A drone's landing leg meets its skid here. The datum is the crossing of the two axes, which are square to each other.

1. The skid is a 20 mm tube that runs straight through. Away from its nearer end it runs on to a second such joint and leg, 120 mm off. An M3 x 30 bolt crosses it at the datum, square to both tubes.
2. The leg is a tube of 20 mm outside and 17 mm inside. Its end stands 12 mm above the skid's axis, and a parallel M3 x 30 bolt crosses it 24 mm up.
3. A hard landing puts 135 N upward on the skid, at worst at its end, 167 mm from the datum.
4. Along the skid, a rubber foot begins 60 mm from the datum.
5. Mud, wet stubble, fertiliser and pesticide are normal.
6. Broken ones are replaced in the field, so it should be cheap.

Yearly quantity: 1,200.

At 1,200 a year a small mould pays, and each spare then costs little. Glass-filled nylon, PA6-GF30, is tough enough for knocks.

The shape is two crossed sleeves. Their bores are 20.3 mm at the narrowest, which lets the tubes slide in, with chamfered mouths. Walls are about 2 mm: the sleeve along the skid is 24.6 mm across and 26 mm long, the upright one about 24 mm across. Even walls cool evenly and shrink without sinks. Only under the ledge, on the two sides that face the bolts' ends, is the wall 3.5 mm thick; a slight sink may show outside there, where nothing has to fit.

The leg enters 22 mm and stands on a ledge, so a landing over it presses on nylon and doesn't shear the bolt. That contact is mild: 135 N at the skid's end levers against the second leg and presses here with up to 135 x (167 + 120) / 120 = 323 N, which over the tube's 87 mm2 end is 3.7 MPa. The second leg is then pulled with up to 188 N, and there the leg's bolt does carry the load, with 17 MPa on the nylon at its two holes, which is mild too. The skid also tries to tilt the leg in its socket, and a drop test must prove the wall there. Inside the ledge a 17 mm passage continues the leg's bore to the skid and saves a thick lump of plastic.

Slides form the bores. Parallel bores, 22 and 26 mm long, would drag on them, so these have 0.5° of draft a side: the leg's bore widens from 20.3 mm at the ledge to 20.7 mm at its mouth, where the sleeve grows to 24.4 mm across to keep its wall, and the skid's bore widens from 20.3 mm in the middle to 20.5 mm at both mouths, with a slide from each end. The passage narrows toward the skid by the same angle. At the leg's bolt the sleeve is 24.2 mm across, which leaves 5.8 mm of the 30 mm bolt for its nut. The two 3.4 mm bolt holes lie in the mould's opening direction, so its halves core them without drilling.

CAD program (FreeCAD, mm):

```python
"""Tee."""

import FreeCAD as App
import Part
from FreeCAD import Vector

LEAD_IN = 0.5
DRAFT = 0.0087  # slope of 0.5 degrees a side, for the mould's slides
CLEAR = {3: 3.4, 4: 4.5, 5: 5.5, 6: 6.6}
GEAR_ID = 17
TEE_D, TEE_BORE, TEE_L, TEE_TOP, TEE_FLOOR, TEE_BOLT = 24, 20.3, 26, 34, 12, 24
DOWN, ACROSS = Vector(0, 0, -1), Vector(0, 1, 0)


def rod(at, way, d, length):
    return Part.makeCylinder(d / 2, length, at, way)


def lead_in(at, way, d):
    return Part.makeCone(d / 2 + LEAD_IN, d / 2, LEAD_IN, at, way)


def bore(at, way, d, depth):
    """A drafted bore from its mouth, narrowing to d at its end."""
    return Part.makeCone(d / 2 + DRAFT * depth, d / 2, depth, at, way)


tee = rod(Vector(-TEE_L / 2, 0, 0), Vector(1, 0, 0), TEE_D + 0.6, TEE_L)
tee = tee.fuse(Part.makeCone(TEE_D / 2 - DRAFT * TEE_FLOOR, TEE_D / 2 + DRAFT * (TEE_TOP - TEE_FLOOR), TEE_TOP)).removeSplitter()  # widens with its bore; TEE_D across at the ledge
for mouth, way, depth in (
    (Vector(-TEE_L / 2, 0, 0), Vector(1, 0, 0), TEE_L / 2),
    (Vector(TEE_L / 2, 0, 0), Vector(-1, 0, 0), TEE_L / 2),
    (Vector(0, 0, TEE_TOP), DOWN, TEE_TOP - TEE_FLOOR),
):
    tee = tee.cut(bore(mouth, way, TEE_BORE, depth))
    tee = tee.cut(lead_in(mouth, way, TEE_BORE + 2 * DRAFT * (depth - LEAD_IN)))
tee = tee.cut(bore(Vector(0, 0, TEE_FLOOR), DOWN, GEAR_ID - 2 * DRAFT * TEE_FLOOR, TEE_FLOOR))  # GEAR_ID across at the ledge
for z in (0, TEE_BOLT):
    tee = tee.cut(rod(Vector(0, -TEE_D, z), ACROSS, CLEAR[3], 2 * TEE_D))

result = tee.removeSplitter()
Part.show(result)
```
